A feather lure must hang about 76 mm above the floor, behind the middle of a 95 g cat toy, and this piece holds it there. With the origin on the floor under the axle (x forward, z up, mm), it plugs into the tail at x = -20.5 through an inverted-T slot: 4 wide and 6 high from z = 23.8, with a foot 6.4 x 1.6, 8 deep, and 0.3 bumps above and below at x = -15.9. The lure hangs on a closed-up ring of 2.3 wire that needs to swing freely, and a soft trim is moulded onto the back, between z = 15 and 37. Cats pull the lure with 20 N and chew it; when the toy lies overturned, this piece props it up with about 0.4 N at its tip. Nothing may stand above z = 95. The yearly need is 200,000.

It has to give when a cat pulls, yet stand up under an overturned toy. TPU can do both in a thick enough rod, if the grade is firm: 95 Shore A, with a modulus of 60 MPa or more. The rod is 4.4 mm thick. As a free column about 48 mm long it buckles at π² × 60 × 18.4 / (4 × 48²) = 1.2 N, well above the 0.4 N it props; a slanting load bends it sooner, and this load does slant. The overturned toy rests on the loop and the front of its roof, so the floor pushes at about 26° to the rod: 0.36 N along it and 0.18 N across. The push across alone bends the tip by 0.18 × 48³ / (3 × 60 × 18.4) = 6 mm, and the push along the rod makes that 1 / (1 − 0.36 / 1.2) = 1.43 times as much, about 9 mm; this has to be tested. A 3.4 mm rod would fold: it buckles at 0.42 N, the push across bends its tip by 17 mm, and the push along it makes that some seven times as much. A 20 N pull along the rod gives only 1.3 MPa.

The rod leans 10.5° forward and ends in a thicker sleeve and a loop with an 8.3 mm opening, so the 2.3 mm ring swings freely. The top is at z = 84.

The plug copies the T, so it goes in one way up only. Notches above and below catch the bumps, and a small window between them lets the plug squeeze past. A tall foot, 0.15 mm clear of the tail, leans on it under load and steadies the rod. Behind it, a tongue with two 2.2 mm holes lets the trim flow through and lock. The wand is moulded flat, parted on its middle plane.

CAD program (build123d, mm):

```python
"""Wand."""

import math
from functools import cache
from build123d import *

TAIL = -20.5
WAIST = 21.5
ROOF = 44
TAIL_ROOT = -1
RUMP_FULLNESS = 2.5
THIN_WALL = 1.2
WHEEL_R = 18
AXLE_Z = WHEEL_R
CASE_TOP = 13
SLOT_W = 4
SLOT_H = 6
SLOT_DEPTH = 8
DETENT_X = -15.9
DETENT = 0.3
KEY_W, KEY_H, PLUG_WINDOW = 6.4, 1.6, (4.6, 2.2)  # a flange at the plug's foot keys it; a window lets it give at the notches
SLOT_Z = AXLE_Z + CASE_TOP - THIN_WALL - SLOT_H / 2
FOOT_W, FOOT_BACK, FOOT_TOP, FOOT_HEEL, FOOT_NECK, GUSSET_Z = 5, -32, 37, 18, 4.8, 32.5
ROD_X, ROD_D, ROD_L, LEAN, SLEEVE_D, SLEEVE_L = -29.7, 4.4, 27.5, 10.5, 5.2, 12  # a rod of 3.4 would fold under the overturned toy
LOOP_R, LOOP_WIRE, LOOP_RISE = 5.5, 2.7, 2.5
TONGUE_EDGE = [(0, FOOT_HEEL), (3.6, FOOT_HEEL), (4.8, 20), (4.8, 24.5), (2.6, 28.5), (0, 31.5)]  # reach, height
TONGUE_W, TONGUE_HOLE_D, TONGUE_HOLES = 2.4, 2.2, [(2.1, 20.7), (2.1, 24.6)]  # the trim is moulded through these
BASE = (Align.CENTER, Align.CENTER, Align.MIN)
TOP = (Align.CENTER, Align.CENTER, Align.MAX)
FAR = 80  # well beyond the plug in x and y


def polar(origin, distance, angle):
    return (origin[0] + distance * math.cos(math.radians(angle)), origin[1] + distance * math.sin(math.radians(angle)))


SLEEVE_TOP = polar((ROD_X, FOOT_TOP), ROD_L + SLEEVE_L, 90 - LEAN)
LOOP_AT = polar(polar(SLEEVE_TOP, LOOP_RISE, 90 - LEAN), LOOP_R, -LEAN)


def bulge(share, fullness):
    """How much of its full size a superellipse keeps at that share of its other half axis."""
    return (1 - abs(share) ** fullness) ** (1 / fullness)


def tail_at(z):
    """x of the tail's skin on the middle plane."""
    return TAIL_ROOT + (TAIL - TAIL_ROOT) * bulge((z - WAIST) / (ROOF - WAIST), RUMP_FULLNESS)


def block(x0, x1, y0, y1, z0, z1):
    return Solid.make_box(x1 - x0, y1 - y0, z1 - z0, Plane((x0, y0, z0)))


def dome(a, b, sag):
    """Three points of an arc from a to b that bulges by sag to the right, as seen on the way from a to b."""
    chord = Vector(*b) - Vector(*a)
    middle = Vector(*a) + chord / 2 + Vector(chord.Y, -chord.X).normalized() * sag
    return a, (middle.X, middle.Y), b


def tongue(x):
    """The pierced web that the trim is moulded on, behind a face at x."""
    with BuildSketch(Plane.XZ) as outline:
        Polygon((x + 1, FOOT_HEEL), *[(x - reach, z) for reach, z in TONGUE_EDGE], (x + 1, TONGUE_EDGE[-1][1]), align=None)
        with Locations(*[(x - reach, z) for reach, z in TONGUE_HOLES]):
            Circle(TONGUE_HOLE_D / 2, mode=Mode.SUBTRACT)
    return extrude(outline.sketch, amount=TONGUE_W / 2, both=True, mode=Mode.PRIVATE)


@cache
def make_wand():
    skin = [(tail_at(z) - 0.15, z) for z in (WAIST, SLOT_Z, GUSSET_Z)]
    neck, plug_end = FOOT_BACK + FOOT_NECK, TAIL + SLOT_DEPTH
    top, bottom = SLOT_Z + SLOT_H / 2, SLOT_Z - SLOT_H / 2
    with BuildPart() as wand:
        with BuildSketch(Plane.XZ) as foot:
            with BuildLine():
                Polyline(skin[0], (FOOT_BACK + 3, FOOT_HEEL), (FOOT_BACK, FOOT_HEEL), (FOOT_BACK, FOOT_TOP), (neck, FOOT_TOP))
                ThreePointArc(dome((neck, FOOT_TOP), skin[-1], 0.9))
                ThreePointArc(skin)
            make_face()
        extrude(amount=FOOT_W / 2, both=True)
        fillet(wand.faces().filter_by(Axis.Y).edges(), 0.8)
        with BuildSketch(Plane.XZ) as plug:  # a notch above and below
            edge = [(TAIL - 1, 0), (DETENT_X - 1.4, 0), (DETENT_X, DETENT), (DETENT_X + 0.7, 0), (plug_end - 0.8, 0), (plug_end, 0.6)]
            Polygon(*[(x, bottom + d) for x, d in edge], *[(x, top - d) for x, d in edge[::-1]], align=None)
            with Locations((DETENT_X, SLOT_Z)):
                SlotOverall(*PLUG_WINDOW, mode=Mode.SUBTRACT)
        extrude(amount=SLOT_W / 2, both=True)
        add(extrude(plug.sketch, amount=KEY_W / 2, both=True, mode=Mode.PRIVATE) & block(TAIL, FAR, -FAR, FAR, bottom, bottom + KEY_H))  # the key
        add(tongue(FOOT_BACK))
        with Locations(Location((ROD_X, 0, FOOT_TOP), (0, LEAN, 0))):
            with Locations((0, 0, -0.5)):  # any deeper, and its rear edge would stand out of the foot's back
                Cylinder(ROD_D / 2, ROD_L + 2, align=BASE)
        with BuildPart() as sleeve:
            with Locations(Location((SLEEVE_TOP[0], 0, SLEEVE_TOP[1]), (0, LEAN, 0))):
                Cylinder(SLEEVE_D / 2, SLEEVE_L, align=TOP)
            fillet(sleeve.edges().filter_by(GeomType.CIRCLE), 0.5)
        with Locations(Location((LOOP_AT[0], 0, LOOP_AT[1]), (90, 0, 0))):
            Torus(LOOP_R, LOOP_WIRE / 2)
    return wand.part


result = make_wand()
```
